This member runs from front to back along one side of a cabinet and carries the outer slide of a drawer. Distances count from the rear face of the front post.

- Posts of 40 x 40 slotted profile stand at both ends, 1,000 mm apart. Each has an 8 mm slot facing this part, and a hole for a hex key behind it.
- Drawer slide on the inner face: M5 screws at 10, 235 and 460 mm, adjustable fore and aft.
- Drawer switch on top, at 355 mm; side panel screw on the outer face, at 500 mm.
- A cross rail of the same profile butts against the inner face at 820 mm. Its M8 end screw is held by this part and must be tightened from outside.
- Half of 90 N, drawer and contents together, pulled out 400 mm so that their centre is about 270 mm in front of the datum.
- Twenty a year.

Fixings are needed on three faces, some of them adjustable, so I use the posts' own 40 x 40 slotted profile in 6063-T6. A steel angle would need a drilled or slotted hole for each. The anodised bar is sawn to 1,000 mm.

Both ends are tapped M8, 24 mm deep, in the profile's 6.8 mm core. A button screw in each end slides down the post's slot and is tightened through the post's key hole.

The cross rail at 820 mm is held the same way, so a 7 mm hole goes through the bearer there. It lets a 5 mm hex key reach the screw head in the inner slot.

The open drawer puts 45 N on this side, 280 mm ahead of the first slide screw. The last screw, 450 mm further back, holds down 45 x 280 / 450 = 28 N. The first carries the most, 45 + 28 = 73 N, which an M5 slot nut takes easily.

The part in FreeCAD (millimetres):

```python
"""Side bearer, drawn upright: z runs back from the front post's rear face. As fitted, x points up and y to the right, seen from the front."""

import math
import FreeCAD as App
import Part
from FreeCAD import Vector

UP = Vector(0, 0, 1)
DOWN = Vector(0, 0, -1)
FRONT = Vector(0, -1, 0)
PROFILE, SLOT, LIP, SLOT_FLOOR, SLOT_ROOM, CORE, KEY_HOLE = 40, 8.2, 4, 7.75, 20, 6.8, 7
HALF = PROFILE / 2
DEPTH = 1080
SPAN_Y = DEPTH - 2 * PROFILE
JOIST_Y = (200, 440, 860)  # rails under the deck
CROSS_Y = JOIST_Y[2]  # a rail between the drawers' bearers, which carries the control box
END_THREAD = 24


def prism(points, height):
    corners = [Vector(x, y, 0) for x, y in points]
    return Part.Face(Part.makePolygon(corners + corners[:1])).extrude(Vector(0, 0, height))


def quarter_turns(points):
    return [[(x, y), (-y, x), (-x, -y), (y, -x)][k] for k in range(4) for x, y in points]


RIB, SKIN, CORNER = 1.4, 1.8, 2.5
SLOT_SIDE = [(HALF, SLOT / 2), (HALF - LIP, SLOT / 2), (HALF - LIP, SLOT_ROOM / 2), (SLOT_ROOM / 2 + RIB, SLOT_ROOM / 2), (SLOT_FLOOR, SLOT_FLOOR - RIB)]
PROFILE_CORNER = [(HALF - CORNER + CORNER * math.cos(k * math.pi / 6), HALF - CORNER + CORNER * math.sin(k * math.pi / 6)) for k in range(4)]
PROFILE_OUTLINE = quarter_turns([(x, -y) for x, y in SLOT_SIDE] + SLOT_SIDE[::-1] + PROFILE_CORNER)
VOID = (SLOT_ROOM / 2 + SKIN, HALF - SKIN)
PROFILE_VOIDS = [[(sx * VOID[i], sy * VOID[j]) for i, j in ((0, 0), (1, 0), (1, 1), (0, 1))] for sx in (-1, 1) for sy in (-1, 1)]

# key holes along its y, and the thread in each end
long, across_y, ends = SPAN_Y, [CROSS_Y - PROFILE], (8, 8)

profile = prism(PROFILE_OUTLINE, long)
voids = [prism(void, long) for void in PROFILE_VOIDS]
profile = profile.cut(voids + [Part.makeCylinder(CORE / 2, long)])

# Threads are plain, at the major diameter.
holes = [Part.makeCylinder(KEY_HOLE / 2, PROFILE, Vector(0, HALF, z), FRONT) for z in across_y]
for d, z, way in zip(ends, (0, long), (UP, DOWN)):
    holes.append(Part.makeCylinder(d / 2, END_THREAD, Vector(0, 0, z), way))

result = profile.cut(holes)
Part.show(result)
```
